Two equal upright plates, 60 mm apart, carry two swinging links that bear a 63 kg leg orthosis. Positions are from the upper link's pivot.

- Link pivots, 16 mm pins: here and 420 mm below; up to about 1 kN on each plate.
- The links swing 36° up and down from level, pointing forward. Stops: a removable 16 mm pin 56 mm forward and 76 mm up, and a welded 20 mm bar 55 mm forward and 497 mm down.
- An M8 clamp on the upper link, 120 mm from the pivot, must grip one plate at any angle.
- A gas spring's foot bolt, 15 mm behind and 374 mm down, must be reached from the side.
- Welded on: a box post between the plates, from 35 mm behind; a closed 40 mm tube end on, 180 mm forward and 194 mm down; 40 mm frame tubes outside one plate, 190 mm forward, from 79 mm up to 509 mm down; two 35 mm latch tubes outside the other, which the clamp grips, 190 mm forward, 100 and 345 mm down.
- 48 a year.

The plate joins three welded frames and holds pins that must line up with its partner. It is laser-cut from 8 mm S235; the pin holes are drilled and reamed in line after welding, which takes out the distortion. At 1 kN a 16 mm pin presses with only 8 MPa.

The outline is a plain rectangle, 289 × 630 mm, that reaches from the frame tubes to the post. A window saves about 3.5 kg. It steps back round the spring's foot, where a 30 mm hole lets the bolt and its key through.

The height clamp runs in a curved slot, 10 mm wide on a 120 mm radius, that reaches 3° past the links' swing at both ends. The plate itself is thus the clamping face. The lower stop bar has a 20.4 mm hole to be welded in. An 8 mm hole vents the closed tube.

CAD program (build123d, mm):

```python
"""Gate cheek. x runs backward, y up; the upper link's pivot lies at (810, 1510)."""

import functools
import math
from build123d import *

Z = Vector(0, 0, 1)
CUT = Mode.SUBTRACT
LOW = (Align.CENTER, Align.CENTER, Align.MIN)
STEEL = "mild steel S235"
WHITE = "white paint"


def polar(r, angle):
    return r * math.cos(math.radians(angle)), r * math.sin(math.radians(angle))


def outline(*corners, on=Plane.XY):
    """A sketch through corners (u, v) or (u, v, corner radius)."""
    with BuildSketch() as sketch:
        Polygon(*[c[:2] for c in corners], align=None)
        for corner in corners:
            if len(corner) > 2 and corner[2]:
                fillet(sketch.vertices().sort_by_distance((*corner[:2], 0))[0], corner[2])
    return on * sketch.sketch


def oblong(u0, u1, v0, v1, r=0, on=Plane.XY):
    return outline((u0, v0, r), (u1, v0, r), (u1, v1, r), (u0, v1, r), on=on)


def ring_sector(r0, r1, start, end):
    with BuildSketch() as sketch:
        with BuildLine():
            inner, outer = (CenterArc((0, 0), r, start, end - start) for r in (r0, r1))
            Line(inner @ 0, outer @ 0)
            Line(inner @ 1, outer @ 1)
        make_face()
    return sketch.sketch


def holes(d, spots, depth, way=Z):
    with Locations(*[Plane(Vector(*at), z_dir=way).location for at in spots]):
        Cylinder(d / 2, depth, align=LOW, mode=CUT)


PIECES = {}


def listed(name, entry):
    def note(function):
        make = functools.cache(function)
        make.piece, PIECES[name] = name, entry
        return make
    return note


def made(name, material, finish, **more):
    return listed(name, {"folder": name.lower().replace(" ", "_"), "material": material, "finish": finish, **more})


GATE_Y = 620
GATE_TUBE = (40, 40, 3)
GATE_CHEEK_T = 8
LINK_LENGTH, LINK_RISE, LINK_BACK, LINK_ZS, LIFT_TRAVEL = 340, 80, 810, (1510, 1090), 200
LIFT_ANGLE, LINK_POSE = (math.degrees(math.asin(v / LINK_LENGTH)) for v in (LIFT_TRAVEL, LINK_RISE))
LINK_YS = (LINK_BACK, LINK_BACK - polar(LINK_LENGTH, LINK_POSE)[0])
POST_FRONT, POST_ENDS = 845, (985, 1615)
GAS_LOW = (825, 1136)
GATE_TIE = (GATE_Y + 10, 1316)  # clears the upper link at its lowest, and the lower one raised to free the gas spring
LINK_CLAMP_R = 120


def link_stop(s):
    """Where a link meets its stop: the upper one, rising (1), a pin that can be drawn; the lower one, falling (-1), a welded bar."""
    along, across = polar(90, LIFT_ANGLE), polar(GATE_TUBE[0] / 2 + (8 if s > 0 else 10), LIFT_ANGLE + 90)
    return LINK_YS[0] - along[0] - across[0], LINK_ZS[s < 0] + s * (along[1] + across[1])


@made("Gate cheek", STEEL, WHITE)
def make_gate_cheek():
    front, back, low, high, step = GATE_Y + 35, POST_FRONT - 5, LINK_ZS[1] - 20, LINK_ZS[0] - 100, 45
    knee = GAS_LOW[1] + 20  # the window steps round the gas spring's foot
    with BuildPart() as cheek:
        extrude(oblong(GATE_Y - 28, POST_FRONT + 36, *POST_ENDS, 20), GATE_CHEEK_T, dir=Z)
        extrude(outline((front, low, 40), (back - step, low, 40), (back - step, knee, 40), (back, knee + step, 40), (back, high, 40), (front, high, 40)), GATE_CHEEK_T, dir=Z, mode=CUT)
        extrude(Pos(LINK_BACK, LINK_ZS[0]) * ring_sector(LINK_CLAMP_R - 5, LINK_CLAMP_R + 5, 177 - LIFT_ANGLE, 183 + LIFT_ANGLE), GATE_CHEEK_T, dir=Z, mode=CUT)  # height clamp
        holes(16, [link_stop(1), *[(LINK_YS[0], z) for z in LINK_ZS]], GATE_CHEEK_T)
        holes(30, [GAS_LOW], GATE_CHEEK_T)
        holes(20.4, [link_stop(-1)], GATE_CHEEK_T)
        holes(8, [GATE_TIE], GATE_CHEEK_T)  # vents the tie
    return cheek.part


result = make_gate_cheek()
```
